A threaded sleeve sets the height of a measuring probe in a carriage plate. Once it is set, something must lock it there.

- The sleeve is aluminium, M36 x 1.5, and stands 19 mm above the plate's flat top.
- A fork straddles the sleeve, with a U-shaped gap 46 mm wide that is open to the rear. In use it comes down as far as the plate, so the part must fit inside the gap.
- Two guide rods, 8 mm thick, stand 33 mm to the left and right of the sleeve's axis. A spray nozzle, 9.2 mm over its corners, stands 48 mm behind it.
- The fitter reaches the part only from behind, with a slim hand tool.
- Axial load is about 35 N, with vibration and wash water.
- Yearly need: 100.

This is a jam nut that has to pass through a 46 mm gap, so its diameter is 44, which leaves 1 mm all round. Outside the thread that gives a 4 mm wall, too little for spanner flats that could be reached from behind. A pin in radial holes turns it instead.

Between a guide rod and the nozzle the pin can swing about 70 degrees. Six 3 mm holes repeat every 60 degrees, so there is always a next hole to catch; four would need 90. They are drilled in a jig at mid-height, right through to the thread.

The ring is 6 high, which gives four turns of thread, plenty for 35 N.

It is turned from 6061-T6, like the sleeve, so that no second metal sits in the wet thread, and then anodised. Both outer edges have 0.5 mm chamfers.

The model, in build123d:

```python
"""Lock ring."""

from functools import cache
from build123d import *

UP, DOWN, RIGHT, LEFT, REAR, FRONT = (Vector(v) for v in ((0, 0, 1), (0, 0, -1), (1, 0, 0), (-1, 0, 0), (0, 1, 0), (0, -1, 0)))
LOW = (Align.CENTER, Align.CENTER, Align.MIN)
SLEEVE_M = 36
RING_D = 44
RING_H = 6
TOMMY = 3


def frame(origin, normal, x=None):
    """A place whose z points along normal."""
    normal = Vector(normal)
    return Location(Plane(origin, x_dir=x or (REAR if abs(normal.X) > 0.9 else RIGHT), z_dir=normal))


def drill(mouths, way, d, depth, lead_in=0):
    with Locations(*[frame(mouth, way) for mouth in mouths]):
        Cylinder(d / 2, depth, align=LOW, mode=Mode.SUBTRACT)
        if lead_in:
            Cone(d / 2 + lead_in, d / 2, lead_in, align=LOW, mode=Mode.SUBTRACT)


def outline(points, plane=Plane.XY):
    """A face through (x, y) corners; a third number rounds that corner."""
    with BuildSketch() as sketch:
        Polygon(*[p[:2] for p in points], align=None)
        for x, y, r in (p for p in points if len(p) == 3):
            fillet(sketch.vertices().sort_by_distance((x, y, 0))[0], r)
    face = sketch.face()
    return plane * (face if face.normal_at().Z > 0 else -face)


def turn(section, mode=Mode.ADD):
    """Revolves a half section of (radius, z) about z."""
    revolve(outline(section, Plane.XZ), Axis.Z, mode=mode)


def spun(point, angle):
    p = Vector(*point).rotate(Axis.Z, angle)
    return p.X, p.Y


def pitch_circle(d, count, first=0):
    return [spun((d / 2, 0), first + 360 * k / count) for k in range(count)]


RING_SECTION = [(SLEEVE_M / 2, 0), (RING_D / 2 - 0.5, 0), (RING_D / 2, 0.5), (RING_D / 2, RING_H - 0.5), (RING_D / 2 - 0.5, RING_H), (SLEEVE_M / 2, RING_H)]
TOMMY_HOLES = [(Vector(x, y, RING_H / 2), Vector(-x, -y, 0).normalized()) for x, y in pitch_circle(RING_D, 6, 30)]


@cache
def make_lock_ring():
    """A pin from behind turns it."""
    with BuildPart() as ring:
        turn(RING_SECTION)
        for mouth, way in TOMMY_HOLES:
            drill([mouth], way, TOMMY, 6)
    return ring.part


result = make_lock_ring()
```
